A carbon rod with a wheel at each end must fix to the back of a toy quadcopter and come off again without tools. This fitting sits at the middle of the rod.

Datum: the rod's axis along x, y to the craft's rear, z up.
- Rod: 2 mm across, smooth.
- Groove in the canopy: round-bottomed, 4 mm wide, centred on the axis.
- Two holes through its floor at x ±5.6, 3 mm wide, from y −1.8 to 3.2. The groove's 1 mm rear wall overhangs their rear part, and its underside slopes down 1 in 6 rearward there. Behind it the canopy is hollow.
- Slot through the roof from y −13.1 to −0.4 and x −1.7 to 0.7. The roof's underside is at z 0.6.
- The craft, 0.7 N, hangs from this fitting; falls from 1 m.
- It goes in from above and must not open by itself.
- 100,000 a year.

Holding and latching are kept apart. Two rigid toes carry the craft, and a thin tab only stops them from turning back. PA6 suits both, being tough and springy.

With the tab upright, the toes drop through the holes. A quarter turn forward swings them under the groove's rear wall. Their upper faces slope 1 in 6, as the wall does, so they bear flat.

The tab is 1.2 mm thick and lies in the slot. A square hook, 0.7 mm out to the side, catches under the roof by 0.6 mm, and a pull won't open it. A flag on top gives the finger a hold to push the tab aside. Over the free length of 8.5 mm, from the sleeve to the near end of the hook, the strain is 1.5 x 1.2 x 0.6 / 8.5² = 1.5%.

The sleeve is 3.8 mm across where it lies in the groove and 28 mm long, which gives the glue about 175 mm² of rod. Its ends taper. Two core pins meet in the middle to form the bore.

The model, in CadQuery:

```python
"""Rod clip."""

import math
import cadquery as cq

DRAFT = 1  # degrees; the rod's bore has 0.6 of it
SLOPE = math.tan(math.radians(DRAFT))
WALL = 1
CANOPY_TOP = 46
GROOVE_Z = 44.4
ROD_D = 2
SLEEVE_D = 3.8
SLEEVE_L = 28
SLEEVE_SEAT = 20
TOE_X, TOE_W, TOE_L, TOE_T, TOE_SLOPE = 5.6, 2.8, 4.4, 1.7, 1 / 6  # the toes slope as the canopy's back does
TAB_L, TAB_W, TAB_Z, FLAG = 12.7, 1.2, (-1.5, 1.7), (5.4, 3.8, 1.3)
HOOK_OUT, HOOK_L, HOOK_Z = 0.7, 2.3, CANOPY_TOP - WALL - GROOVE_Z - 0.05  # it catches under the canopy's roof


def both_sides(half):
    """An outline from its right half."""
    return [*half, *[(-x, y) for x, y in reversed(half) if x]]


def turned(half):
    """A round body along x, from the right half of its profile."""
    return cq.Workplane("XY").polyline(both_sides(half)).close().revolve(360, (0, 0, 0), (1, 0, 0))


def rod_socket():
    """A bore along x in which the rod is glued; it opens toward its mouths."""
    r = ROD_D / 2 + 0.04
    mouth = SLEEVE_L / 2
    return turned([(mouth, 0), (mouth, r + 0.6 * SLOPE * mouth), (0, r)])


def make_rod_clip():
    """With the tab upright, the toes go into the two holes of the canopy's groove; a quarter turn forward swings them under its rear wall, and the tab latches in its slot.

    The craft hangs on the rigid toes. The hook's back is square; the flag is pushed aside to free it.
    Drawn as latched, about the rod's axis, but with y to the craft's front: half a turn about z brings it into the canopy's place.
    """
    side, (wide, long, thick) = TAB_W / 2, FLAG
    wedge = (
        cq.Workplane("YZ")
        .polyline([(0, 0), (-TOE_T / TOE_SLOPE, -TOE_T), (0, -TOE_T)])
        .close()
        .extrude(SLEEVE_L / 2, both=True)
    )
    toes = (
        cq.Workplane("XY")
        .pushPoints([(x, (TOE_W / 2 - TOE_L) / 2) for x in (-TOE_X, TOE_X)])
        .slot2D(TOE_L + TOE_W / 2, TOE_W, 90)
        .extrude(-TOE_T)
        .intersect(wedge)
    )
    sleeve = turned([(SLEEVE_L / 2, 0), (SLEEVE_L / 2, ROD_D / 2 + 0.65), (SLEEVE_SEAT / 2, SLEEVE_D / 2)])
    tab = (
        cq.Workplane("YZ")
        .polyline([(0, TAB_Z[0]), (TAB_L, TAB_Z[0]), (TAB_L, TAB_Z[1]), (0, TAB_Z[1])])
        .close()
        .extrude(side, both=True)
    )
    hook = (
        cq.Workplane("XZ", origin=(0, TAB_L - HOOK_L / 2, 0))
        .polyline([(-side, TAB_Z[0]), (-side, HOOK_Z), (-side - HOOK_OUT, HOOK_Z), (-side - HOOK_OUT, 0)])
        .close()
        .extrude(HOOK_L / 2, both=True)
    )
    flag = (
        cq.Workplane("XY", origin=(wide / 2 - side, TAB_L - long / 2, TAB_Z[1]))
        .rect(wide, long)
        .extrude(thick)
        .edges("|Z and >X")
        .fillet(1)
    )
    return sleeve.union(toes).union(tab).union(hook).union(flag).cut(rod_socket())


result = make_rod_clip()
```
